A 180 g outdoor microphone stands upright behind a robot's sheet-metal tower, gripped at both ends by one kind of holder; 300 are needed a year. Its axis is 30 mm from the tower's face, and each end has a spigot 40 mm across and 6 long. From the spigot's shoulder, away from the microphone, the tower has M4 nuts 12 mm on, at 34 mm either side of the axis. At the lower end, a lead with a plug 10 mm across enters the tower 14 mm on, through a grommet whose rim is 17 mm across and stands 1.5 proud. A heavy battery is lifted out past the holders, 63 mm from the tower's face, and may swing.

The holder is a cup on a broad foot with a bent passage inside. Printing PA12 makes all of that in one piece, and 300 a year would hardly repay a mould with side cores. Paint seals the surface.

The block is 24 mm high, 90 mm wide at the tower and 40 mm at its nose. A socket 40.4 mm wide and 6 deep takes the spigot. Below it a 28 mm pocket gives the plug room, and a 12 mm passage leads to the tower, with a shallow recess over the grommet's rim.

The M4 heads sit at the bottom of deep 8 mm holes, 7 mm from the tower, so short screws do and a long key reaches them from outside. The nose ends 55 mm out, 8 mm short of the battery's path. Its outer edge on the side away from the microphone is cut to a slant 9 mm deep and 18 mm high, which on the lower holder turns aside a battery that has swung in by up to 17 mm. With a slant 3 mm deep, one that swings in by more than 11 mm would catch the flat underside; one deeper than 9 mm would cut into the 3 mm of wall that is left round the plug's pocket. The upper holder is turned over, and would meet the rising battery with a square edge 2 mm proud of the 46 mm microphone, so the nose's edge next to the microphone has a slant too, 2.5 mm deep and 5 mm high. Beyond 17 mm the battery has to be guided by hand.

CAD program (CadQuery, mm):

```python
"""Microphone holder."""

import cadquery as cq

SIDES = (1, -1)
CLEAR = {2: 2.4, 3: 3.4, 4: 4.5, 5: 5.5, 6: 6.6}  # ISO 273, medium
LEAD_HOLE = 15
LEAD_WAY = 12
MIC_D = 46
MIC_OUT = 30
HOLDER_H = 24
HOLDER_NOSE = 25
HOLDER_END = MIC_OUT + HOLDER_NOSE


def mirrored(half):
    """A whole outline from its half at +x."""
    return [*half, *((-x, y) for x, y in reversed(half))]


holder = (
    cq.Workplane("XY")
    .polyline(mirrored([(45, 0), (45, 12), (20, HOLDER_END)]))
    .close()
    .extrude(-HOLDER_H)
    .edges("|Z")
    .fillet(3)
)

# The nose, seen from the side
nose = (
    cq.Workplane("YZ")
    .polyline(
        [
            (0, 0),
            (HOLDER_END - 2.5, 0),  # does so on the upper holder, which is turned over
            (HOLDER_END, -2 * 2.5),
            (HOLDER_END, -HOLDER_H + 2 * 9),
            (HOLDER_END - 9, -HOLDER_H),  # on the lower holder, turns the rising battery aside
            (0, -HOLDER_H),
        ]
    )
    .close()
    .extrude(50, both=True)
)
holder = holder.intersect(nose)

# Microphone
holder = (
    holder.copyWorkplane(cq.Workplane("XY"))
    .pushPoints([(0, MIC_OUT)])
    .cboreHole(28, MIC_D - 5.6, 6, HOLDER_H - 3)
)

# Lead
holder = (
    holder.copyWorkplane(cq.Workplane("XZ"))
    .pushPoints([(0, -14)])
    .cboreHole(LEAD_WAY, LEAD_HOLE + 2.5, 2, MIC_OUT)
)

# M4 screws, from the nose side
holder = (
    holder.copyWorkplane(cq.Workplane("ZX", origin=(0, 47, -HOLDER_H / 2)))
    .pushPoints([(0, s * 34) for s in SIDES])
    .cboreHole(CLEAR[4], 8, 40, 47)
)

result = holder
```
